A 59 kg battery module stands on two of these feet, outdoors, either on the ground or on another module.

All sizes are from the centre of the foot's seat, in millimetres. The seat is a flat, coated aluminium pad of 52 x 140 with corners of R7, and lies 1 below the underside of the case. When modules are stacked, the foot stands in a pocket in the top of the lower case, centred under the seat: 3.5 deep, sides at 45°, floor flat over 58 x 147. The two cases must not touch.

The lowest module bears 2,600 N on its top and its own 580 N, so one foot carries 1,590 N for years. Expect rain, sun and -15 to 50 °C. We need 60,000 a year.

This foot is a flat pad under a steady load, so I cut it from self-adhesive EPDM sheet on a steel-rule die. EPDM stands up to weather and ozone, and a flat outline needs no mould.

The thickness follows from the stack. The seat lies 1 mm below the case and the pocket is 3.5 deep, so a 3 mm foot leaves 1 + 3 - 3.5 = 0.5 mm between the cases. At 2.5 they would touch.

At 50 x 138 the foot stays 1 mm inside its seat all round, so no edge hangs free to be peeled off. In the pocket it has about 4 mm to spare on each side, and lands on the flat floor even if the module comes down a little off centre. The pressure is 1,590 N / (50 x 138 mm2) = 0.23 MPa, which is low for solid rubber. The corners are R6, to stay within those of the seat.

The model, in CadQuery:

```python
"""Foot. Z points up, and the origin is the centre of the underside, 3 below the seat."""

import cadquery as cq

FOOT_W, FOOT_L, FOOT_R, FOOT_T = 50, 138, 6, 3

result = (
    cq.Workplane("XY")
    .box(FOOT_W, FOOT_L, FOOT_T, centered=(True, True, False))
    .edges("|Z")
    .fillet(FOOT_R)
)
```
